- Holds a sprocket hub on its drive shaft and shuts the hub's bore against water.
- Hub's end face: 49.8 mm across, bored 28 mm, with a keyway out to 17.3 mm radius. An O-ring groove runs from 39 to 44.4 mm diameter.
- The shaft ends 1 mm below that face and is tapped M10.
- Screw: M10 x 25, on a sealing washer 16 mm across and 1.5 mm thick. At least 12 mm of it must be in the shaft.
- The sprocket, bored 50 mm, must slide off outward with this piece in place.
- Mud, water and grit at the outside of a track.
- 120 a year.

A standard M10 washer is 20 mm across and would drop into the 28 mm bore, so this one is made: a disc of C45, turned from bar, drilled and painted.

Its outside has to lie between two limits. It must cover the O-ring groove, which ends at 44.4 mm, and pass through the sprocket's 50 mm bore. At 49 mm it does both, so a worn sprocket comes off without loosening the hub.

The screw pulls in the middle while the hub bears only outside its bore, so the disc has to resist dishing. It is 8 mm thick. That still leaves 25 - 1.5 - 8 - 1 = 14.5 mm of screw in the shaft.

The 10.5 mm hole clears the M10, and the sealing washer closes it. Both faces are flat, one for that washer and one for the O-ring.

The part in OpenSCAD (millimetres):

```openscad
// End washer.

$fn = 96;

END_WASHER = [49, 8];

d = END_WASHER[0];
bore = 10.5;
length = END_WASHER[1];
chamfer = 0.5;

// The (radius, z) section of a round piece, to revolve about Z.
module half_section() {
    polygon([
        [bore / 2, -length / 2],
        [d / 2 - chamfer, -length / 2],
        [d / 2, -length / 2 + chamfer],
        [d / 2, length / 2 - chamfer],
        [d / 2 - chamfer, length / 2],
        [bore / 2, length / 2]
    ]);
}

rotate_extrude() half_section();
```
